A gripper jaw is driven through a roller in its forked tail, which a hardened steel cone pushes aside.

1. The roller turns on a fixed, hardened 3 mm pin, greased.
2. The fork is 4.5 mm wide. Its ears are rounded to 3.3 mm about the pin.
3. At rest the two opposite rollers' centres are 13.8 mm apart, and the cone's blunt tip, 1.4 mm wide, must stand between them without touching at its end.
4. The load is 275 N at 8 bar, with higher peaks when the jaws shut empty.
5. Friction counts twice: it costs grip, and it resists a weak return spring. Keep the drag at the tread to about a quarter of plain sliding.
6. Life is 10 million strokes at up to 60 °C.

Two go into each gripper, so 2,000 are needed a year.

Drag at the tread falls with the ratio of pin to roller, so the roller should be as large as the cone's tip allows. At 12 mm across, the ratio is 3 / 12, a quarter, and the gap at rest is 13.8 - 12 = 1.8 mm, enough for the 1.4 mm tip. The tread also stands 2.7 mm proud of the ears.

It is a solid ring of 100Cr6, turned and drilled soft, hardened through, then ground on bore and tread. The bore of 3.03 mm gives 0.03 mm of play for grease. Its bearing length is 3.7 mm between the lead-ins: 275 / (3 x 3.7) = 25 MPa, modest for greased hard steel.

The rim is 4 mm wide, while hubs 5.5 mm across measure 4.3 mm. Only the hubs can touch the fork, close to the pin where rubbing costs least, and the rim stays about 0.15 mm off the ears. Each face also has a shallow ring groove.

The part in FreeCAD (millimetres):

```python
"""Roller."""

import FreeCAD as App
import Part
from FreeCAD import Vector

LEAD_IN = 0.3
ROLLER_D, ROLLER_W, ROLLER_CHAMFER = 12, 4, 0.2
RING_D, RING_R, RING_DEPTH = 8.4, 1, 0.3  # the round groove in each face
HUB_D, HUB_W = 5.5, 4.3  # the hubs keep the rim off the ears
ROLLER_BORE = 3.03  # runs greased on the axle

roller = Part.makeCylinder(ROLLER_D / 2, ROLLER_W, Vector(0, 0, -ROLLER_W / 2))
rims = [e for e in roller.Edges if isinstance(e.Curve, Part.Circle)]
roller = roller.makeChamfer(ROLLER_CHAMFER, rims)
hub = Part.makeCylinder(HUB_D / 2, HUB_W, Vector(0, 0, -HUB_W / 2))
roller = roller.fuse(hub).removeSplitter()
roller = roller.cut(Part.makeCylinder(ROLLER_BORE / 2, HUB_W + 2, Vector(0, 0, -HUB_W / 2 - 1)))

sink_r = ROLLER_BORE / 2 + LEAD_IN
for side in (1, -1):
    sink = Part.makeCone(sink_r, 0, sink_r, Vector(0, 0, side * HUB_W / 2), Vector(0, 0, -side))
    ring = Part.makeTorus(RING_D / 2, RING_R, Vector(0, 0, side * (ROLLER_W / 2 + RING_R - RING_DEPTH)))
    roller = roller.cut(sink).cut(ring)

result = roller.removeSplitter()
Part.show(result)
```
